A machine's deck has an opening over the slide that moves the work table. Two struts rise from the slide through the opening to the table. This cover closes what the struts leave free and comes off for greasing. Sizes in mm, from the centre line and the opening's front edge.

- Opening: 254 wide, 680 long, corner radius 2; the cover lies flush with the deck.
- Struts: 18 wide, centred at 115 left and right, sweeping from 6 to 584.
- Supports: four posts with M4 threads, at 75 left and right, 18 and 600 from the front. Their tops are 2 below the deck's surface.
- The slide passes 7 below the deck's surface and must not be touched under the cover's own weight plus 10 N of wiping.
- It must come out toward the rear with the table in place; 30 is free above the deck.
- 200 a year.

The posts stand 2 mm below the surface, so a flat 2 mm sheet of DC01 comes out flush. It is laser cut and powder coated.

The plan is a T. Between the struts it is 206 mm wide, which leaves 3 mm beside each. Behind their sweep, from 591 mm on, it widens to 253 mm and closes the opening. The wide end is at the rear, so the strip can be lifted off its posts and drawn out backward between the struts. A gap of 0.5 mm to the deck lets it drop in.

The weak point is the 582 mm between posts. The flat sheet sags about 1.6 mm by itself and 1.4 mm more under 10 N. That uses 3 of the 5 mm above the slide. It is a cover to wipe, not one to lean on. Four 4.5 mm holes take the M4 screws.

CAD program (build123d, mm):

```python
"""Deck strip. Comes off to the rear and opens the whole Y axis: rails, blocks, screw, grease nipples, switches and motor.
Here y = 0 lies 435 behind the opening's front edge, and z = 0 is the deck's surface."""

from build123d import *

UP = (0, 0, 1)
SIDES = (-1, 1)
PANEL = 2
CLEAR = {3: 3.4, 4: 4.5, 5: 5.5, 6: 6.6, 8: 9, 10: 11}
SLOT_X, SLOT_W, SLOT_Y = 115, 24, (-435, 156)
STRIP_BACK, STRIP_GAP = 245, 0.5  # the strip between the slots is a cover of its own, over the Y axis
STRIP_POSTS = [(s * 75, y) for y in (-417, 165) for s in SIDES]


def at(point, way=UP, along=None):
    return Plane(point, x_dir=along, z_dir=way).location


def spots(points, way=UP, on=Location()):
    return [on * at(p, way) for p in points]


def holes(points, face, d, depth, lead_in=0):
    """Holes into the face that looks the given way."""
    with Locations(*spots(points, face)):
        Cylinder(d / 2, depth, align=(Align.CENTER, Align.CENTER, Align.MAX), mode=Mode.SUBTRACT)
        if lead_in:
            Cone(d / 2, d / 2 + lead_in, lead_in, align=(Align.CENTER, Align.CENTER, Align.MAX), mode=Mode.SUBTRACT)


def prism(face, start, end, plane=Plane.XY, mode=Mode.ADD):
    extrude(plane.offset(start) * face, end - start, dir=plane.z_dir, mode=mode)


def outline(points):
    """A face from its corners (x, y) or (x, y, radius)."""
    face = Face(Wire.make_polygon([p[:2] for p in points]))
    for x, y, r in (p for p in points if len(p) > 2):
        face = face.fillet_2d(r, [face.vertices().sort_by_distance((x, y, 0))[0]])
    return face


def mirrored(points):
    """The corners of a right half, and then those of the left one."""
    return points + [(-p[0], *p[1:]) for p in reversed(points)]


narrow, wide = SLOT_X - SLOT_W / 2, SLOT_X + SLOT_W / 2 - STRIP_GAP
with BuildPart() as strip:
    prism(outline(mirrored([(narrow, SLOT_Y[0] + STRIP_GAP, 1), (narrow, SLOT_Y[1], 2), (wide, SLOT_Y[1], 1), (wide, STRIP_BACK - STRIP_GAP, 2)])), -PANEL, 0)
    holes([(*p, 0) for p in STRIP_POSTS], UP, CLEAR[4], PANEL)

result = strip.part
```
